On the front wall of a dredging crawler, pairs of plates carry the lifting arms and the cylinders that raise them; this is the outboard plate of a pair. Measured from the arm's pivot, where a bronze bush of 32 mm is pressed in, the cylinder's 20 mm pin lies 54 mm back and 97 mm up. The steel wall passes 104 mm behind the pivot at its height, leans back 20° and is flat up to 143 mm above it. The cylinder's barrel, 50 mm across, begins 28 mm from its pin and swings from 20° below level to 6° above. Between the cylinder's eye and the arm there is room from 12.5 to 23 mm off the pair's middle plane. Each plate takes 6.1 kN forward at the pin and about as much backward at the pivot, under water; 120 a year.

The two forces form a couple that the wall must take, so the plate has a long straight foot, about 145 mm, cut to the wall's 20° lean for welding. I choose 8 mm S355, which fits the 10.5 mm of room with play on both sides.

Both eyes have a radius of 25.5 mm. At the upper one that clears the barrel's end by 2.5 mm, and the metal beside the pin sees 6,100 / (2 × 15.5 × 8) = 25 MPa. Round the bush 9.5 mm remain on each side, at 40 MPa. The barrel is wider than the gap between the plates and dips by 20°, so the front edge is notched between the eyes, back to 22 mm behind the upper pin.

The outline is cut by laser. Pin hole and bush hole are reamed and bored after welding, in line with the other plate, because welding would pull them out of line. Their edges have a 0.5 mm chamfer to lead pin and bush in.

CAD program (build123d, mm):

```python
"""Bracket plate, in side view: x runs forward and y up. Both count from the robot's origin, so the arm's pivot lies at (504, 351)."""

import math
from build123d import *

LEAD = 0.5
SHOULDER_Z = 464
FRONT_X = 346
FRONT_T = 6
FRONT_LEAN = 20
DECK_Z = 500
PIVOT = (504, 351)
CYLINDER_PIN = (450, 448)
ARM_T = 8
PIN_D = 20
BUSH_D = 32


def front_x(z, out=0):
    return FRONT_X + (SHOULDER_Z - z) * math.tan(math.radians(FRONT_LEAN)) + out / math.cos(math.radians(FRONT_LEAN))


def outline(*corners):
    """A closed outline; a third number rounds that corner."""
    with BuildSketch(mode=Mode.PRIVATE) as sketch:
        with BuildLine():
            Polyline(*[c[:2] for c in corners], close=True)
        make_face()
        for c in corners:
            if len(c) > 2:
                fillet(sketch.vertices().sort_by_distance((*c[:2], 0))[0], c[2])
    face = sketch.face()
    return face if face.normal_at().Z > 0 else -face


foot = 2 * FRONT_T
top, low = DECK_Z - 10, PIVOT[1] + 3
with BuildPart() as plate:
    with BuildSketch():
        add(outline((front_x(top, foot), top), (front_x(low, foot), low), (PIVOT[0] - 8, PIVOT[1] - 23.5), (PIVOT[0] + 5, PIVOT[1] + 24.4), (428, 390, 12), (428, 424, 12),
                    (CYLINDER_PIN[0], CYLINDER_PIN[1] - 25), (CYLINDER_PIN[0] + 4, CYLINDER_PIN[1] + 24.6)))
        with Locations(PIVOT, CYLINDER_PIN):
            Circle(25.5)
        with Locations(PIVOT):
            Circle(BUSH_D / 2, mode=Mode.SUBTRACT)
        with Locations(CYLINDER_PIN):
            Circle(PIN_D / 2, mode=Mode.SUBTRACT)
    extrude(amount=ARM_T)
    chamfer([edge for edge in plate.edges() if edge.is_closed], LEAD)

result = plate.part
```
